We need 200 of these a year. The part closes the cable entry low on a robot's base and holds the gland of the supply cable. It must keep out dust and splashing water (IP54) and take a person's tug on the cable.

It lies in a round recess 51 mm across, cut into a sloping wall and 4 mm deep at its shallow top edge. The recess floor has a 26 mm hole in its centre and four M4 threads on a 38 mm circle, the first at 45°. The button-head screws have heads 7.6 mm across.

The gland has an M20 x 1.5 thread, 6.5 mm long. Its body is 22 mm across flats and sits behind the part, inside the base. The outer face should end level with that top edge.

A round recess suits a round plate, so this is a disc turned from 6061-T6 bar, 50 mm across and 4 mm thick, then drilled, tapped and anodised. The centre is tapped M20 x 1.5 right through. The gland goes in from behind, so a pull on the cable draws its body against the plate and does not load the thread alone.

The seal is an O-ring in the rear face. Its groove runs from 27.4 to 31.6 mm diameter, which fits between the base's 26 mm hole and the inner edges of the screw holes at 33.5 mm. At 1.2 mm deep it squeezes a 1.5 mm cord by a fifth.

Counterbores of 8 mm, 1 mm deep, partly sink the screw heads and leave 3 mm of metal under them.

The model, in FreeCAD:

```python
"""Cable plate."""

import math
import FreeCAD as App
import Part
from FreeCAD import Vector

EDGE = 0.5
CORD, CORD_GROOVE = 1.5, (2.1, 1.2)  # O-rings of the fixed faces: width and depth of their groove, which squeezes them by a fifth
CLEARANCE = {2.5: 2.9, 3: 3.4, 4: 4.5, 5: 5.5, 6: 6.6, 8: 9, 10: 11, 12: 13.5}

CABLE_PLATE = (50, 4, 41, 111)  # diameter, thickness, height of its centre above the floor, its outer face from the base's upright axis
CABLE_PLATE_BOLTS = (4, 12, 4, 38, 45)  # diameter, length, count, circle diameter and the angle of the first
GLAND = (20, 1.5, 6.5)  # M20 x 1.5 and its length; it is screwed in from behind, and its end stands out of the plate
PLATE_SEAL = 28


def polar(radius, angle):
    return radius * math.cos(math.radians(angle)), radius * math.sin(math.radians(angle))


def ring(inner_d, outer_d, z0, z1):
    base = Vector(0, 0, z0)
    return Part.makeCylinder(outer_d / 2, z1 - z0, base).cut(Part.makeCylinder(inner_d / 2, z1 - z0, base))


def cord_groove(bore):
    """Inner and outer diameter of the groove for an O-ring."""
    return bore + CORD - CORD_GROOVE[0], bore + CORD + CORD_GROOVE[0]


def cable_plate():
    d, t = CABLE_PLATE[:2]
    plate = Part.makeCylinder(d / 2, t, Vector(0, 0, -t))
    plate = plate.makeChamfer(EDGE, [e for e in plate.Edges if isinstance(e.Curve, Part.Circle)])

    holes = [Part.makeCylinder(GLAND[0] / 2, t + 2, Vector(0, 0, -t - 1))]
    bolt_d, length, count, circle, start = CABLE_PLATE_BOLTS
    counterbore = (8, 1)
    for k in range(count):
        x, y = polar(circle / 2, start + 360 * k / count)
        holes.append(Part.makeCylinder(CLEARANCE[bolt_d] / 2, t + 2, Vector(x, y, -t - 1)))
        holes.append(Part.makeCylinder(counterbore[0] / 2, counterbore[1] + 1, Vector(x, y, -counterbore[1])))
    for hole in holes:
        plate = plate.cut(hole)
    return plate


shape = cable_plate()
bore = PLATE_SEAL
z = -CABLE_PLATE[1]

result = shape.cut(ring(*cord_groove(bore), z, z + CORD_GROOVE[1])).removeSplitter()
Part.show(result)
```
